An optical encoder and the cable connections of a servo motor need a closed housing at the motor's rear. Zero is the housing's motor-side face; x points to the cable side.
- Motor: pilot 21.97 mm across, which must bottom 2.2 mm in to set the gasket's squeeze; M3 threads on a 28 mm circle at 60, 120, 240 and 300°; a 6 mm shaft that turns in the middle, with a shim and a circlip up to 12 mm across; an open slot for a 3 mm pin at 18.5 mm radius, −48°
- Two sleeved terminals, 4 mm across, at 14.3 mm radius, 150° and 210°
- Code disc: 25.4 mm, at 9.4 mm, on a hub whose M3 set screw, at 12 mm, is tightened from the +x side once the housing is on, before the reader goes in; the reader senses 4.4 mm above its foot
- Reader: M2.5 screws at x 14.8, y ±10.5; 2.38 mm dowels at x 11.9, y ±8.65
- Board: x from −15.5 to 26.8, 28 mm high; plugs and wire bends reach about 41 mm
- Cable glands M16 x 1.5 and M12 x 1.5, 17 and 14 mm across flats, on the +x side
- A removable, sealed lid at the rear
- Room: 30 mm from the axis, 43 mm toward +x, 55 mm long with lid
- IP54; 800 a year, little money for tooling

At 800 a year with little tooling money, a casting die doesn't pay, so the housing is milled from 6061-T6 block.

It measures 55 x 40 x 41 mm and stands out only toward the glands. The side walls are 2.5 mm, but the gland wall is 5 mm to give the threads hold. The floor is also 5 mm: 9.4 − 4.4 puts the reader's foot exactly there, and M3 heads can be countersunk into it.

One pocket is cut from the rear. Its corners have radii of 12 and 8 mm, which suit a stout cutter at 36 mm depth and leave metal for the four lid screws. Those screws run the whole length into threads near the motor face, with at least 1.2 mm of wall beside the pocket below its chamfered mouth.

A 22 mm seat, 2.2 mm deep, stops the motor's pilot. A dowel in the floor clocks the housing. The gland holes are staggered, 27 and 12.5 mm back, so that the hexagons clear each other while the threads stay clear of the lid screws. Before the reader and the M12 gland go in, the hole at 12.5 mm lets a key through to the hub's set screw.

CAD program (build123d, mm):

```python
"""Housing. z runs from its motor-side face to the lid, and y points down."""

import math
from build123d import *

PIN_FIT = 0.02  # bought pins in holes from an undersize reamer
LEAD_IN = 0.5
BREAK = 0.3
M3 = 3
M3_CLOSE = 3.2
M3_SINK = 6.9
M2_5 = 2.5
DOWEL_D = 3
FRONT_L, BAND_L, REAR_L = 22, 18, 23
REAR_AT = FRONT_L + BAND_L
MOTOR_AT = REAR_AT + REAR_L
MOTOR_D, TUBE_L, SHIELD_L = 40, 71, 10
TUBE_GAP = 0.2
SHIELD_PILOT_D = 22
SHIELD_PILOT_L = 3
TERMINAL_R = 14.3
TERMINAL_ANGLES = (150, 210)
INSULATOR_HOLE = 4.2
GASKET_SQUEEZED = 0.8
SHIELD_CIRCLE = 28
SHIELD_ANGLES = (60, 120, 240, 300)
NOTCH_ANGLE = -48
NOTCH_R = (MOTOR_D - DOWEL_D) / 2
TUBE_AT = MOTOR_AT + TUBE_GAP
SHIELD_FACE_AT = TUBE_AT + TUBE_L + SHIELD_L
SHIELD_END_AT = SHIELD_FACE_AT + SHIELD_PILOT_L
HOUSING_AT = SHIELD_FACE_AT + GASKET_SQUEEZED
PILOT_SEAT_L = SHIELD_END_AT - HOUSING_AT
HOUSING_W, HOUSING_H, HOUSING_L, HOUSING_R = 55, 40, 41, 4
WALL, GLAND_WALL, FLOOR, POCKET_R, GLAND_SIDE_R, SHAFT_HOLE = 2.5, 5, 5, 12, 8, 15
LID_THREAD_L = 10
MOTOR_GLAND = dict(thread=16, entry=5, flats=17, body=4, high=17, cable=6.5)  # M16 x 1.5, EN 62444
ENCODER_GLAND = dict(thread=12, entry=5, flats=14, body=3.5, high=14, cable=5.5)  # M12 x 1.5, EN 62444
MOTOR_GLAND_PLACE, ENCODER_GLAND_PLACE = (27, 5), (12.5, -6.5)  # behind the housing's face, above the axis
LEFT, RIGHT = -HOUSING_H / 2, HOUSING_W - HOUSING_H / 2
CORNERS = [(x, side * (HOUSING_H / 2 - HOUSING_R)) for x in (LEFT + HOUSING_R, RIGHT - HOUSING_R) for side in (-1, 1)]
OPTICAL_R = 11
READER_HOLE_OUT = 3.8
READER_HOLE_PITCH = 21
PEG_OUT = 0.9
PEG_PITCH = 17.3
PEG = (2.38, 4.76)
READER_HOLES = [(OPTICAL_R + READER_HOLE_OUT, side * READER_HOLE_PITCH / 2) for side in (-1, 1)]
PEG_PLACES = [(OPTICAL_R + PEG_OUT, side * PEG_PITCH / 2) for side in (-1, 1)]


def polar(radius, angle):
    return radius * math.cos(math.radians(angle)), radius * math.sin(math.radians(angle))


UP, DOWN = (Align.CENTER, Align.CENTER, Align.MIN), (Align.CENTER, Align.CENTER, Align.MAX)
TERMINAL_PLACES = [polar(TERMINAL_R, angle) for angle in TERMINAL_ANGLES]
SHIELD_HOLES = [polar(SHIELD_CIRCLE / 2, angle) for angle in SHIELD_ANGLES]
HOUSING_DOWEL = polar(NOTCH_R, NOTCH_ANGLE)
GLAND_HOLES = [(MOTOR_GLAND["thread"], *MOTOR_GLAND_PLACE), (ENCODER_GLAND["thread"], *ENCODER_GLAND_PLACE)]


def housing_outline():
    with BuildSketch() as outline:
        with Locations(((LEFT + RIGHT) / 2, 0)):
            RectangleRounded(HOUSING_W, HOUSING_H, HOUSING_R)
    return outline.sketch


def pocket_sizes(play=0.0):
    """Left, low, right and high side, then the corner radius on the left and on the right."""
    half = HOUSING_H / 2 - WALL - play
    return LEFT + WALL + play, -half, RIGHT - GLAND_WALL - play, half, POCKET_R - play, GLAND_SIDE_R - play


def pocket_outline(play=0.0):
    left, low, right, high, left_r, right_r = pocket_sizes(play)
    with BuildSketch() as outline:
        with Locations((left, 0)):
            Rectangle(right - left, high - low, align=(Align.MIN, Align.CENTER))
        fillet(outline.vertices().group_by(Axis.X)[0], left_r)
        fillet(outline.vertices().group_by(Axis.X)[-1], right_r)
    return outline.sketch


with BuildPart() as housing:
    extrude(housing_outline(), HOUSING_L)
    chamfer(housing.edges().filter_by(Plane.XY), BREAK)
    with BuildSketch(Plane.XY.offset(FLOOR)):
        add(pocket_outline())
    extrude(amount=HOUSING_L, mode=Mode.SUBTRACT)
    chamfer(housing.faces().sort_by(Axis.Z)[-1].inner_wires()[0].edges(), LEAD_IN)
    Hole(SHAFT_HOLE / 2)
    Cylinder(SHIELD_PILOT_D / 2, PILOT_SEAT_L, align=UP, mode=Mode.SUBTRACT)
    Cone(SHIELD_PILOT_D / 2 + BREAK, SHIELD_PILOT_D / 2, BREAK, align=UP, mode=Mode.SUBTRACT)
    with Locations(*[(x, y, FLOOR) for x, y in SHIELD_HOLES]):
        Hole(M3_CLOSE / 2, FLOOR)
        Cone(0, M3_SINK / 2, M3_SINK / 2, align=DOWN, mode=Mode.SUBTRACT)
    for places, size in ((TERMINAL_PLACES, INSULATOR_HOLE), ([HOUSING_DOWEL], DOWEL_D - PIN_FIT), (READER_HOLES, M2_5), (PEG_PLACES, PEG[0] - PIN_FIT)):
        with Locations(*places):
            Cylinder(size / 2, FLOOR, align=UP, mode=Mode.SUBTRACT)
    with Locations(*CORNERS):
        Hole(M3 / 2)
    with Locations(*[(x, y, HOUSING_L) for x, y in CORNERS]):
        Hole(M3_CLOSE / 2, HOUSING_L - LID_THREAD_L)
    for thread, behind, above in GLAND_HOLES:
        with Locations(Plane((RIGHT, -above, behind), z_dir=(1, 0, 0))):
            Hole(thread / 2, 2 * GLAND_WALL)

result = housing.part
```
